The electronics bay in a spraying drone's nose is closed by a plastic cover, and the joint must keep out spray and a rinsing hose. One seal per aircraft, 300 a year.

The joint is flat. With x aft and y from the centre line, its outer edge runs through (-354, 76), (-316, 134), (-276, 134), (-270, 130), (-180, 130) and (-194, 96), and is mirrored on the other side. Ahead of x = -276 the seal lies on the rim of a plastic tray with 2.4 mm walls; behind, on aluminium walls at least 4 mm thick. The cover comes down with walls 2.4 mm thick, and along the straight sides with a rib 1.4 mm thick at y = ±128. Ahead of x = -276 and across the back the walls stand flush with the joint's outer edge; the slanting walls at the rear corners run from (-194, 96) toward (-167, 154), and likewise on the other side. Screwed home, it stops 1.4 mm above the joint's plane. The screws are small and the cover is thin, so the seal must be soft. It is opened for repairs and must close again.

Soft closed-cell foam seals on little force, which a thin cover with few screws needs. Open-cell foam is as soft, but lets water through at so light a squeeze. The gap is fixed at 1.4 mm, so I take 2 mm sheet: it is squeezed by 30%, enough to close on small unevenness and still recover after the cover has been off.

The strip is 4 mm wide. That covers a 4 mm aluminium wall and leaves 1.6 mm to spare beside the cover's 2.4 mm wall. On the sides the 1.4 mm rib lands in the middle of the strip. On the tray's narrower rim the foam overhangs inward, where it does no harm.

At the two rear corners the strip reaches out to (-178.5, ±130), 1.5 mm further aft than the joint's edge in the brief. With corners at (-180, ±130) the cover's slanting wall would run off its outer edge by 1.5 mm where it meets the rib, and only 0.9 mm of the wall would still press on foam, which moulding and laying errors can use up. At (-178.5, ±130) the strip is still on the aluminium, and at least 2.1 mm of the wall lands on foam.

It is one closed ring, about 176 x 268 mm over all, so there are no butt joints to leak at the corners. A steel-rule die cuts it in one stroke, and such a die is cheap enough for 300 a year.

The part in CadQuery (millimetres):

```python
"""Nose gasket."""

import cadquery as cq

BEAM_FACE = -276
BEAM_BACK = -194
BEAM_SIDE = 130
GASKET_T = 2
GASKET_W = 4
TRAY_PLAN = [(-354, 76), (-316, 134)]


def mirrored(half):
    """The whole outline, or set of corners, from its right half."""
    return [*half, *((x, -y) for x, y in reversed(half))]


def gasket():
    """It follows the tray's rim and the bulkhead's walls."""
    rim = TRAY_PLAN
    half = [
        *rim,
        (BEAM_FACE, rim[-1][1]),
        (BEAM_FACE + 6, BEAM_SIDE),
        (-178.5, BEAM_SIDE),
        (BEAM_BACK, 96),
    ]  # the last two follow the cover's slanting wall
    points = mirrored(half)
    opening = (
        cq.Workplane("XY")
        .polyline(points)
        .close()
        .offset2D(-GASKET_W, "intersection")
        .extrude(GASKET_T)
    )
    return cq.Workplane("XY").polyline(points).close().extrude(GASKET_T).cut(opening)


result = gasket()
```
